An 18 g compass has to be held away from the currents of an electric aircraft. It should sit at least 170 mm above the power board, whose leads carry 48 A out and back, 10 mm apart. The mast starts in a foot 45 mm above that board, in a round seat 8.1 mm wide and 12 mm deep over a 6 mm passage. The compass plugs over its upper end by 10 mm, and a 2.5 mm lead runs down inside. It stands in the open, in spray. One goes on each of 60 aircraft a year.

Distance is the purpose of this piece, and it must not be magnetic itself. Drawn 6061-T6 tube meets both needs; it is sawn to 143 mm and anodised.

The upper end then stands 45 + 143 = 188 mm above the board. At about 0.2 m, the two opposed leads leave a field of roughly 2 × 10⁻⁷ × 48 × 0.010 / 0.2² = 2.4 µT, about a twentieth of the earth's field.

The tube is 8 mm outside, to fit the seat, and 6 mm inside. That passes the 2.5 mm lead and matches the passage below. With 12 mm in the foot and 10 mm in the compass, 121 mm stands free, and an 18 g load hardly bends it. There are no holes: both ends are bonded.

The part in CadQuery (millimetres):

```python
"""Long mast, lying along +X: its lower end, in the foot, is at x = 0."""

import cadquery as cq

MAST_D = 8
MAST_BORE = 6
MAST_LENGTHS = (38, 143)
d = MAST_D
bore = MAST_BORE
length = MAST_LENGTHS[1]

result = cq.Workplane("YZ").circle(d / 2).circle(bore / 2).extrude(length)
```
